Part of a raceway's level run, this fitting lets some fibre cords down to a rack while others pass on. Datum: middle of the run, floor's underside; x along, y back, z up.

- Couplers push 15 mm onto three ends. Their stops are at x = ±132.5 and z = −71.
- Duct outline at each end: 100 mm wide at the floor, walls leaning out 1.5° to height 91, corners R 8. The slots are 2.75 mm wide, 0.1 mm clear outside. The drop's floor faces back at y = 3.
- Couplers stay on for good, at 75 N per wall. Each offers a square shoulder 11 mm short of its stop, with room behind it to 54.6 mm from the middle, at heights 38 to 75.
- A lift-off cover has 11 mm hooks at x = ±92, tips 53.1 mm from the middle, tops at z = 89.1. Its foot has grooves at y = −86.2, 2.4 mm wide, 56.8 mm out, z = −55 to −44.
- Cords: laid in, bend radius 30 mm minimum.
- UL 94 V-0; 30,000 a year.

With curved walls and three ends at 30,000 a year, this is an injection moulding in ABS V0. Walls are 2.5 mm. The open top and front let the core out and let cords be laid in. The run's ends draw downward with the outer mould half; a slide at each side of the drop forms its barbs and lugs, whose upper faces would lock there.

The floor rolls into the drop on a 40 mm radius, and the side corners are 35 mm, both above the 30 mm limit. As the drop's back is at y = 3, the back half of the run keeps a curved floor for passing cords.

Each end has a barb on both walls, 0.95 mm high, with a long ramp and a square back that snaps behind the coupler's shoulder. About 0.75 mm catches over 20 mm of height, so 75 N gives 75 / 15 = 5 MPa on average. Sharp corners will see more.

Beads along the run's wall tops take the cover's hooks. A 2 mm lug on each side of the drop enters the cover's grooves and keeps its foot from swinging forward.

The part in FreeCAD (millimetres):

```python
"""Downspout."""

from math import cos, radians, sin, tan

import FreeCAD as App
import Part
from FreeCAD import Vector

BASE, HEIGHT, WALL, CORNER = 100, 100, 2.5, 8
FLARE = 1.5  # degrees that the walls lean out
DRAFT = 0.5  # degrees on the upright faces of the mouldings
WALL_TOP, BEAD_OUT, BEAD_UNDER = 91, 1.5, 89.3  # the bead that a cover hooks under
SNAP_HIGH, SNAP_Z, SNAP_LAND, SNAP_RAMP = 0.95, 55, 1, 5.5  # barbs that keep a coupler on its fitting
APRON_LUG, APRON_LUG_LONG, APRON_LUG_X, APRON_LUG_AT, APRON_LUG_LEAD = 2, 10, 56.6, 89.2, 0.5  # holds a downspout cover's foot
SPOUT_LONG = 233
SPOUT_R, BELL_R, APRON_R = 33, 38, 38  # corner in plan, floor into the drop, cover over the drop
DROP_BACK, DROP_Z, BRANCH_HALF = 3, -55, 53.5
COUPLER_LONG, COUPLER_AT = 32, 17  # its middle lies so far beyond a fitting's cover
FITTING_PLAY = 0.1
WEB = 2
RIB_THICK = 4
SPIGOT = COUPLER_AT - WEB / 2  # a fitting's plain end, beyond its cover
LOCK_INSIDE = COUPLER_LONG - 2 * RIB_THICK
BEAD_Y = BASE / 2 + WALL_TOP * tan(radians(FLARE)) + BEAD_OUT
FAR = 150  # beyond the ends of any fitting


def slope(degrees):
    return tan(radians(degrees))


def side(z):
    """The outside of a duct's wall at height z."""
    return BASE / 2 + z * slope(FLARE)


def both_sides(half):
    """A symmetric outline from its +x half."""
    return [*half, *[(-x, y) for x, y in reversed(half)]]


def flat_face(points):
    return Part.Face(Part.makePolygon([*points, points[0]]))


def drafted(low, high):
    """The solid between two level outlines whose sides are parallel."""
    sides = zip(low, low[1:] + low[:1], high[1:] + high[:1], high)
    shell = Part.Shell([flat_face(points) for points in (low, high, *sides)])
    if shell.Volume < 0:  # its faces point inward
        shell.reverse()
    return Part.Solid(shell)


def duct(grow, z):
    """The outline of the drop's duct at height z, grown outward, less the sectors of its round corners."""
    radius, lean = CORNER + grow, radians(FLARE)
    corner_x, corner_y, end = side(CORNER) - CORNER / cos(lean), DROP_BACK - CORNER, DROP_BACK - FAR
    x, y = corner_x + radius * cos(lean), corner_y + radius * sin(lean)
    half = [(corner_x, corner_y + radius), (corner_x, corner_y), (x, y), (x + (y - end) * slope(FLARE), end)]
    return [Vector(px, py, z) for px, py in both_sides(half)]


def drop_port():
    return App.Placement(
        Vector(0, DROP_BACK, DROP_Z),
        App.Rotation(Vector(0, 0, -1), Vector(1, 0, 0), Vector(0, -1, 0)),
    )


def port_barbs():
    """A barb up each wall of a port, which snaps behind the coupler's inner cheek."""
    ramp = SNAP_LAND + SNAP_RAMP
    x, y = COUPLER_AT - LOCK_INSIDE / 2 + FITTING_PLAY, side(SNAP_Z)
    points = [(0, -WALL / 2), (ramp, -WALL / 2), (ramp, 0), (SNAP_LAND, SNAP_HIGH), (0, SNAP_HIGH)]
    outline = flat_face([Vector(x + px, y + py, SNAP_Z) for px, py in points])
    high = WALL_TOP - SNAP_Z
    barb = outline.extrude(Vector(0, high * slope(FLARE), high))
    return barb.fuse(barb.mirror(Vector(), Vector(0, 1, 0)))


def square_ends(reach, z):
    """What is left of a fitting between its ends, which draw in from height z."""
    points = both_sides([(reach - (z + FAR) * slope(DRAFT), -FAR), (reach, z)])
    return flat_face([Vector(px, -FAR, pz) for px, pz in points]).extrude(Vector(0, 2 * FAR, 0))


def apron(inset):
    """All that lies so far inside the downspout cover's top, bend and front."""
    front, top = DROP_BACK - HEIGHT + inset, HEIGHT - inset
    points = [(FAR, -FAR), (FAR, top), *[(front + (z - DROP_Z) * slope(DRAFT), z) for z in (top, -FAR)]]
    block = flat_face([Vector(-2 * FAR, y, z) for y, z in points]).extrude(Vector(4 * FAR, 0, 0))
    bend = [e for e in block.Edges if e.CenterOfMass.z > top - 0.01 and e.CenterOfMass.y < 0]
    bend = [e for e in bend if abs(e.CenterOfMass.x) < 0.01]
    return block.makeFillet(APRON_R - inset, bend)


def bell_mouth(grow):
    """The drop, which opens in a bell into all that lies above the duct's floor."""
    low = DROP_Z - SPIGOT
    high = -grow - low
    wider = grow + high * slope(DRAFT)
    drop = drafted(duct(grow, low), duct(wider, -grow))
    corner_x = side(CORNER) - CORNER / cos(radians(FLARE))
    corners = []
    for x, start in ((corner_x, FLARE), (-corner_x, 90)):
        centre = Vector(x, DROP_BACK - CORNER, low)
        cone = Part.makeCone(CORNER + grow, CORNER + wider, high, centre, Vector(0, 0, 1), 90 - FLARE)
        corners.append(cone.rotated(centre, Vector(0, 0, 1), start))
    above = Part.makeBox(4 * FAR, 2 * FAR, FAR, Vector(-2 * FAR, DROP_BACK - FAR, -grow))
    bell = drop.multiFuse([*corners, above]).removeSplitter()
    rim = [
        e
        for e in bell.Edges
        if abs(e.CenterOfMass.z + grow) < 0.01 and max(abs(e.CenterOfMass.x), abs(e.CenterOfMass.y)) < FAR - 10
    ]
    return bell.makeFillet(BELL_R - grow, rim)


def spout_block(grow):
    """The downspout's filled shape, grown outward: a T in plan over a bell mouth."""
    low, front = DROP_Z - SPIGOT, DROP_BACK - WALL_TOP - WALL
    points = both_sides([(BRANCH_HALF + grow + z * slope(DRAFT), z) for z in (low, HEIGHT)])
    branch = flat_face([Vector(x, 0, z) for x, z in points]).extrude(Vector(0, front, 0))
    points = both_sides([(side(z) + grow, z) for z in (low, HEIGHT)])
    walls = flat_face([Vector(-FAR, y, z) for y, z in points]).extrude(Vector(2 * FAR, 0, 0))
    walls = walls.fuse(branch).removeSplitter()
    inner_corners = [
        e
        for e in walls.Edges
        if abs(e.CenterOfMass.x) < BASE and -70 < e.CenterOfMass.y < -10 and abs(e.CenterOfMass.z) < BASE / 2
    ]
    walls = walls.makeFillet(SPOUT_R - grow, inner_corners)
    block = walls.common(bell_mouth(grow))
    floor_edges = [
        e
        for e in block.Edges
        if abs(e.CenterOfMass.z + grow) < 0.01 and abs(abs(e.CenterOfMass.y) - side(-grow) - grow) < 0.01
    ]
    return block.makeFillet(CORNER + grow, floor_edges)


def apron_lugs():
    """A tapered lug on each wall of the drop."""
    root = side(WALL_TOP) - WALL / 2
    y, top = DROP_BACK - APRON_LUG_AT, DROP_Z + APRON_LUG_LONG

    def outline(inset, z):
        x1, x2, half = root + inset, APRON_LUG_X - inset, APRON_LUG / 2 - inset
        return [Vector(x1, y - half, z), Vector(x2, y - half, z), Vector(x2, y + half, z), Vector(x1, y + half, z)]

    lug = drafted(outline(0, DROP_Z), outline(APRON_LUG_LONG * slope(FLARE), top))
    lug = lug.makeChamfer(APRON_LUG_LEAD, [e for e in lug.Edges if e.CenterOfMass.z > top - 0.01])
    return lug.fuse(lug.mirror(Vector(), Vector(1, 0, 0)))


bead = Part.makeBox(
    SPOUT_LONG, 2 * BEAD_Y, HEIGHT - BEAD_UNDER, Vector(-SPOUT_LONG / 2, -BEAD_Y, BEAD_UNDER)
)
right_barbs = port_barbs().translated(Vector(SPOUT_LONG / 2, 0, 0))
left_barbs = port_barbs().mirror(Vector(), Vector(1, 0, 0)).translated(Vector(-SPOUT_LONG / 2, 0, 0))
drop_barbs = port_barbs()
drop_barbs.Placement = drop_port()

result = spout_block(0).fuse(bead).cut(spout_block(-WALL))
for extra in (apron_lugs(), right_barbs, left_barbs, drop_barbs):
    result = result.fuse(extra)
result = result.common(apron(HEIGHT - WALL_TOP))
result = result.common(square_ends(SPOUT_LONG / 2 + SPIGOT, WALL_TOP)).removeSplitter()
Part.show(result)
```
